- The floor inside the lower end of a telescopic seat post. At the lowest seat setting the inner post stands on it.
- The outer post is a 50 x 50 mm steel tube with 2.5 mm walls and a raised weld seam inside, in the middle of one wall.
- A 25 mm pivot sleeve crosses the tube's open lower end, through the wall with the seam and the one opposite, and the floor rests on it.
- The post leans back, by 23° at the lowest seat setting and 7° at the highest, so the floor's rear edge is its lowest.
- The inner post, a 40 x 40 mm tube with 2.5 mm walls, comes down on a plastic foot, 44.2 mm square and 5 mm thick, with up to 6.3 kN.
- Sweat and cleaning water run down inside and must get out.
- 2,000 a year.

This is a small laser-cut square of 5 mm S235. The tube's bore is 45 mm and the floor is 44 mm square. A floor of 44.7 mm would be too tight: walls 10% over and a tube 0.3 mm under size bring the bore down to 44.2 mm, and it would then be 0.5 mm too big. The weld bridges the 0.5 mm that 44 mm leaves on each side. The walls do not keep the floor from tipping on the round sleeve, as it measures only 44.3 mm from corner to corner in the side view. A square-ended bar, put in from the tube's upper end, must hold it flat against the sleeve while it is welded. Its 4 mm corner radii stay clear of the tube's inside corners.

The plastic foot is thin, so the 6.3 kN comes down mostly under the inner post's walls, on some 285 mm² near the floor's edges, between its notches, at about 22 MPa. The sleeve backs the plate across its middle, and a weld made from the tube's open end ties its edges to the walls. Even if the two edges beside the sleeve took the whole load, 25 mm of weld on each, with the 1.75 mm throat that suits a 2.5 mm wall, would see 6,300 / (2 x 25 x 1.75) = 72 MPa, about half of what S235 bears in shear before it yields.

Each edge has a half-round notch in its middle, 10 mm wide. One passes the tube's seam, which would otherwise hold the plate askew. That one does not drain the post: the sleeve lies right under it and leaves gaps of 1 mm at most, and with it alone water would stand below it at the floor's rear edge. The rear notch drains the post. The two notches beside the sleeve clear it by 4.5 mm, and the weld must leave them open. With all four edges alike, the plate can go in either way up and any way round. If the edge opposite the seam were plain, a quarter turn could put it at the rear and shut the drain. The floor is coated together with the post.

The model, in OpenSCAD:

```openscad
// Post floor.

$fn = 96;

CORNER = 5;
PLATE = 5;
FLOOR = 44;  // clears the tube's least bore, 44.2
NOTCH = 10;

module rounded_square(size, r) {
    offset(r = r)
        square(size - 2 * r, center = true);
}

linear_extrude(height = PLATE)
    difference() {
        rounded_square(FLOOR, CORNER - 1);
        // one notch passes the seam, the rear one drains the post
        for (a = [0 : 90 : 270])
            rotate(a)
                translate([FLOOR / 2, 0])
                    circle(d = NOTCH);
    }
```
